Between the upper hulls of a diving vehicle, a bank of three equal floats stands side by side on two cross members. Design one of them; fifteen are needed a year.

Datum: top of the cross members, midway between them; x forward, y up.

- Members at x = ±270, 120 mm wide. Cradles on both faces widen each to 200 mm and reach 55 mm down. Their screw heads stand out another 7.6 mm, 30 mm below the datum, on washers 18 mm across.
- The cradles' legs leave 132 mm for all three floats.
- Tie rods cross above, with their undersides at y = 143.5.
- Thruster ducts begin at x = ±439. A sideways thruster between the members draws its water from this side, below y = −164; that stream must stay free.
- Lift at least 3.7 kg each in sea water, at 10.1 MPa.
- It must not slide fore and aft, and must lift out once the ties are off.

Three floats in 132 mm make each a slab of 44 mm at most, which can be routed from syntactic foam sheet in one outline. At the full 44 mm, though, the three would fill the gap with nothing to spare, and a sheet slightly over its size would keep the last one from going in or lifting out. The slab is therefore 43.7 mm thick, which leaves 0.9 mm in all and costs each slab 0.03 kg of lift. The foam is of the 1000 m grade at 400 kg/m³.

The slab runs from x = −385 to 410 and up to y = 143, half a millimetre under the ties that hold it down in the water. Two notches, 200.6 mm wide, set it over members and cradles with 0.3 mm a side, so it cannot slide. A cutter leaves round inner corners, so 7 mm radius reliefs let the square edges seat.

Above the members alone the lift would fall short. A skirt 320 mm long therefore reaches down between them to y = −117, 47 mm above the thruster's stream. Its ends pass the cradles' screw heads with 2.4 mm to spare, and the slab's underside beside it, at y = −20, lies 1 mm above their washers. The slab then has 6.7 litres and lifts 6.7 × 0.625 = 4.2 kg. Without the skirt's 1.4 litres it would be 3.3 kg.

The part in FreeCAD (millimetres):

```python
"""Port float."""

import FreeCAD as App
import Part
from FreeCAD import Vector

PILLAR_X = 270
PILLAR_L = 120
BOX_H = 60
CROSS_Z = 787
CROSS_HIGH = CROSS_Z + BOX_H / 2
SIDE_AFT = -385
SIDE_FORE = 410
SIDE_LOW = 797
SLAB_T = 43.7  # three leave 0.9 of the 132 between the cradles' legs
FLOAT_PLAY = 0.3
SIDE_TOP = {1: 960, -1: 905}
CRADLE_T = 40
SKIRT_L, SKIRT_LOW = 320, 700  # the floats reach lower between the cross members
BOTH = (-1, 1)


def rounded(slab, radius, where):
    """Rounds the upright edges of a slab that where(x, y) picks."""
    edges = [e for e in slab.Edges
             if e.BoundBox.ZLength > 1 and where(e.CenterOfMass.x, e.CenterOfMass.y)]
    return slab.makeFillet(radius, edges)


def side_float(side):
    """One of three slabs side by side; two notches set it over the cross members."""
    flank = Part.makeBox(SIDE_FORE - SIDE_AFT, SIDE_TOP[side] - SIDE_LOW, SLAB_T,
                         Vector(SIDE_AFT, SIDE_LOW - CROSS_HIGH, 0))
    flank = rounded(flank, 4, lambda x, y: True)
    skirt = Part.makeBox(SKIRT_L, CROSS_HIGH - SKIRT_LOW, SLAB_T,
                         Vector(-SKIRT_L / 2, SKIRT_LOW - CROSS_HIGH, 0))
    skirt = rounded(skirt, 8, lambda x, y: True)
    piece = flank.fuse(skirt).removeSplitter()
    piece = rounded(piece, 7, lambda x, y: abs(abs(x) - SKIRT_L / 2) < 0.001 and abs(y - SIDE_LOW + CROSS_HIGH) < 0.001)
    notch_l = PILLAR_L + 2 * (CRADLE_T + FLOAT_PLAY)
    for s in BOTH:
        piece = piece.cut(Part.makeBox(notch_l, BOX_H, SLAB_T, Vector(s * PILLAR_X - notch_l / 2, -BOX_H, 0)))
        for t in BOTH:
            x = s * PILLAR_X + t * (PILLAR_L / 2 + CRADLE_T - 3)
            piece = piece.cut(Part.makeCylinder(7, SLAB_T, Vector(x, -4, 0)))
    return piece


def make_port_float():
    return side_float(1)


result = make_port_float()
Part.show(result)
```
